Operators work a machine from this removable cover, which closes the front, sides and front floor of an electrics cabinet. From the front's middle, x runs to the operator's left, z up. The cabinet's roof has its underside at z 96.5 and turned-down edges 450 mm apart inside; its floor has its underside at z -98, upturned lips 447 mm apart outside, and ends 55 mm behind the front. The cabinet's back is 200 mm behind the front. M3 screws join them at z 86 (25 and 170 mm behind the front) and z -86 (85 and 170 mm). The front takes a controller (body 190 x 136 mm at x -28, z 0; M3 screws 201 x 120 apart), 22 mm units at (134, 25), (-175, 35) and (-175, -35), and an M4 earth stud at (130, -70). The first is an emergency stop, struck with 100 N. Twenty a year.

One laser-cut piece of 1.5 mm stainless 304 makes front, sides and floor strip. The strip is folded first, then the sides. It comes off forwards with its controls on it.

The sides are 450 mm apart outside and 447 inside, so they go under the roof's edges and over the floor's lips. That overlap settles the screws. At the top the cabinet's sheet is outside, so the cover's sides have 4.2 mm holes for pressed-in M3 nuts. At the bottom the cover is outside, and has plain 3.4 mm holes. The front stops 0.5 mm below the roof, and the floor strip 0.5 mm short of the cabinet's floor, so neither binds. The sides have no such play in a cabinet of the brief's sizes, at the top or at the bottom, and folding varies by some tenths of a millimetre, so the cover can jam. No other width of cover cures that: between roof edge and floor lip there is (450 - 447) / 2 = 1.5 mm a side, and the sheet fills it. So I keep the cover at 450 mm and ask the cabinet's designer, before either piece is made, to set the roof edges 451 mm apart inside and the floor lips 446 mm outside. The cabinet's back stands between the cover's sides too, and I ask for it to be 446 mm wide. That gives 0.5 mm a side at all three; the screws then draw the sheets together.

The window is cut 0.5 mm over the controller's body, and button holes are 22.3 mm. The weak spot is the flat front beside the controller's window: I estimate that it gives up to 2 mm when the stop is struck, and springs back. That is still to be tested.

CAD program (CadQuery, mm):

```python
"""Cabinet cover. Front, sides and the front of the floor; the sides end under the eaves' bends. Origin 200 mm behind the front's middle, on the outside of the cabinet's back; y runs forward."""

import cadquery as cq

CLEAR = {3: 3.4, 4: 4.5, 5: 5.5, 12: 12.5, 16: 16.5}  # clearance holes
CLINCH_D = 4.2
CASE_W = 450  # 0.5 a side clear of the cabinet's roof edges at 451, and of its floor lips and back at 446
CASE_H = 196
CASE_D = 200
CASE_T = 1.5
FLOOR_D, SEAM = 145, 0.5  # the floor is short enough to pass the press brake's ram; the cover closes the rest
COVER_FOOT, COVER_TOP = 2 * CASE_T - CASE_H / 2, CASE_H / 2 - CASE_T - SEAM
COVER_SCREW_Y = (30, 115)
COVER_SCREW_Z = 12 - CASE_H / 2
EAVE_SCREW_Y, EAVE_SCREW_Z = (30, 175), -COVER_SCREW_Z  # the cover hangs from the eaves, and carries the floor
COVER_EARTH_AT = (130, -70)
SCREEN_X = -28
SCREEN_BODY = (190, 136, 30)
SCREEN_SCREWS = (201, 120)
BUTTON_D = 22
STOP_AT = (134, 25)
START_AT = (-175, 35)
BUZZER_AT = (-175, -35)


def pair(middle, pitch):
    return middle - pitch / 2, middle + pitch / 2


def grid(dx, dy):
    return [(x, y) for x in pair(0, dx) for y in pair(0, dy)]


SCREEN_HOLES = [(SCREEN_X + x, z) for x, z in grid(*SCREEN_SCREWS)]


def cutouts(at, body, *holes):
    """A window for a unit's body, and holes as (diameter, places)."""
    sketch = cq.Sketch().push([at]).rect(body[0] + 0.5, body[1] + 0.5).reset()
    for d, places in holes:
        sketch = sketch.push(places).circle(d / 2).reset()
    return sketch


def cover_cutouts():
    return cutouts((SCREEN_X, 0), SCREEN_BODY, (BUTTON_D + 0.3, [STOP_AT, START_AT, BUZZER_AT]), (CLEAR[3], SCREEN_HOLES), (CLEAR[4], [COVER_EARTH_AT]))


def side_holes(d, ys, z):
    """Pins across the whole cover, for holes in both sides."""
    return cq.Workplane("YZ").pushPoints([(y, z) for y in ys]).circle(d / 2).extrude(CASE_W, both=True)


# front and sides; the inner radius of a bend is one thickness
wrap = (
    cq.Workplane("XY")
    .box(CASE_W, CASE_D, -2 * COVER_FOOT, centered=(True, False, True))
    .edges("|Z and >Y")
    .fillet(2 * CASE_T)
)
wrap_inside = (
    cq.Workplane("XY")
    .box(CASE_W - 2 * CASE_T, CASE_D - CASE_T, -2 * COVER_FOOT, centered=(True, False, True))
    .edges("|Z and >Y")
    .fillet(CASE_T)
)

# front and floor, between the bends of the sides
lip_w, lip_d, lip_h = CASE_W - 4 * CASE_T, CASE_D - FLOOR_D - SEAM, COVER_TOP + CASE_H / 2
lip = (
    cq.Workplane("XY", origin=(0, FLOOR_D + SEAM, -CASE_H / 2))
    .box(lip_w, lip_d, lip_h, centered=(True, False, False))
    .edges("|X and >Y and <Z")
    .fillet(2 * CASE_T)
)
lip_inside = (
    cq.Workplane("XY", origin=(0, FLOOR_D + SEAM, CASE_T - CASE_H / 2))
    .box(lip_w, lip_d - CASE_T, lip_h - CASE_T, centered=(True, False, False))
    .edges("|X and >Y and <Z")
    .fillet(CASE_T)
)

cover = (
    wrap.cut(wrap_inside)
    .union(lip.cut(lip_inside))
    .cut(cq.Workplane("XZ", origin=(0, CASE_D, 0)).placeSketch(cover_cutouts()).extrude(CASE_T))
    .cut(side_holes(CLEAR[3], COVER_SCREW_Y, COVER_SCREW_Z))
    .cut(side_holes(CLINCH_D, EAVE_SCREW_Y, EAVE_SCREW_Z))
)

result = cover
```
